- Passes the push of a hand trigger to the crank of a gripper finger.
- Datum: axis of the trigger's peg, at the floor of the notch round it; sizes in mm.
- Peg: 7.95 across, 8.1 high. It is shared with a second link, whose eye (17 across) takes the upper half.
- Crank: a 9 mm bore, 16 deep, parallel to the peg and 33.5 from it, open at the top. Its top face is at height −0.2.
- A cover at height 8.5 closes the space above.
- Motion: 26° of swing about the peg, about 27° in the crank.
- Load: up to 234 N of push along the link, from a hard squeeze.
- Runs dry, indoors.
- Needed: 50 a year.

The crank bore is open at the top, so the link carries its own pin, 15 mm long, hanging down into it. That pin is the weak point. With the load taken at its middle, 234 N × 7.7 mm on a diameter of 8.95 mm gives 26 MPa, across the layers. Sintered PA12 holds about 42 MPa that way. A fillet of 0.5 mm eases the root.

The eye is 3.9 mm high and lies at the bottom of the link, which leaves the upper half of the peg to the second link. The bar, 7.5 mm wide, reaches its full 8 mm height only 12 mm from the peg, outside the other eye's 8.5 mm radius. The cover keeps the link down, so it needs no fastener.

After printing, the eye is reamed to 8 mm and the pin milled, for 0.05 mm of play at each.

The model, in build123d:

```python
"""Drive link right. Origin on the peg's axis at the link's underside, 0.2 mm above the floor of the notch; the crank's bore lies along +x."""

from build123d import *

ADD, CUT = Mode.ADD, Mode.SUBTRACT
RUN = 0.05  # across a reamed bore and its pin: the linkage shows such play 4.6 times over at the finger
LEAD_IN = 0.4
ROOT_R = 0.5
CRANK_BORE = 9
DRIVE, DRIVE_H, EYE_D, EYE_BORE, EYE_H, EYE_STEP = 33.5, 8, 17, 8, 3.9, 12
PIN_D, PIN_L, PIN_HEAD = CRANK_BORE - RUN, 15, 11


def outline(*points):
    """A polygon; a third number rounds that corner."""
    with BuildSketch() as sketch:
        Polygon(*[p[:2] for p in points], align=None)
        for x, y, radius in (p for p in points if len(p) == 3):
            fillet(sketch.vertices().sort_by_distance((x, y, 0))[0], radius)
    return sketch.sketch


def rounds(places, d, z, mode=ADD, plane=Plane.XY):
    """Bosses or bores between two heights."""
    with Locations(*[plane * Pos(*p, sum(z) / 2) for p in places]):
        Cylinder(d / 2, abs(z[1] - z[0]), mode=mode)


def cones(places, d, z, mode=CUT, plane=Plane.XY):
    """Countersinks and lead-ins: diameter d[0] at the lower height z[0], d[1] at z[1]."""
    with Locations(*[plane * Pos(*p, sum(z) / 2) for p in places]):
        Cone(d[0] / 2, d[1] / 2, z[1] - z[0], mode=mode)


def lead_in(places, d, z, up=True, plane=Plane.XY):
    """The chamfer on a bore's upper or lower mouth."""
    wide = d + 2 * LEAD_IN
    cones(places, (d, wide) if up else (wide, d), (z - LEAD_IN, z) if up else (z, z + LEAD_IN), plane=plane)


def edges_at(part, z):
    return part.edges().filter_by_position(Axis.Z, z - 0.01, z + 0.01).filter_by(lambda e: e.bounding_box().size.Z < 0.01)


def circles_at(part, z, d):
    return edges_at(part, z).filter_by(GeomType.CIRCLE).filter_by(lambda e: abs(2 * e.radius - d) < 0.01)


eye_z = 0
width = 7.5
neck = 7.5

eye, pin = [(0, 0)], [(DRIVE, 0)]
with BuildSketch() as bar:
    add(outline((EYE_STEP, -width / 2), (DRIVE, -neck / 2), (DRIVE, neck / 2), (EYE_STEP, width / 2)))
    with Locations(*pin):
        Circle(PIN_HEAD / 2)
    if neck < PIN_HEAD:
        fillet(bar.vertices().filter_by(lambda v: EYE_STEP + 1 < v.X < DRIVE), 8)
with BuildPart() as part:
    extrude(bar.sketch, DRIVE_H)
    extrude(Pos(Z=eye_z) * outline((3.5, -7.7), (EYE_STEP, -width / 2), (EYE_STEP, width / 2), (3.5, 7.7)), EYE_H)
    rounds(eye, EYE_D, (eye_z, eye_z + EYE_H))
    rounds(eye, EYE_BORE, (0, DRIVE_H), CUT)
    lead_in(eye, EYE_BORE, eye_z, up=False)
    rounds(pin, PIN_D, (-PIN_L, 0))
    fillet(circles_at(part, 0, PIN_D), ROOT_R)
    chamfer(edges_at(part, -PIN_L), LEAD_IN)

result = part.part
```
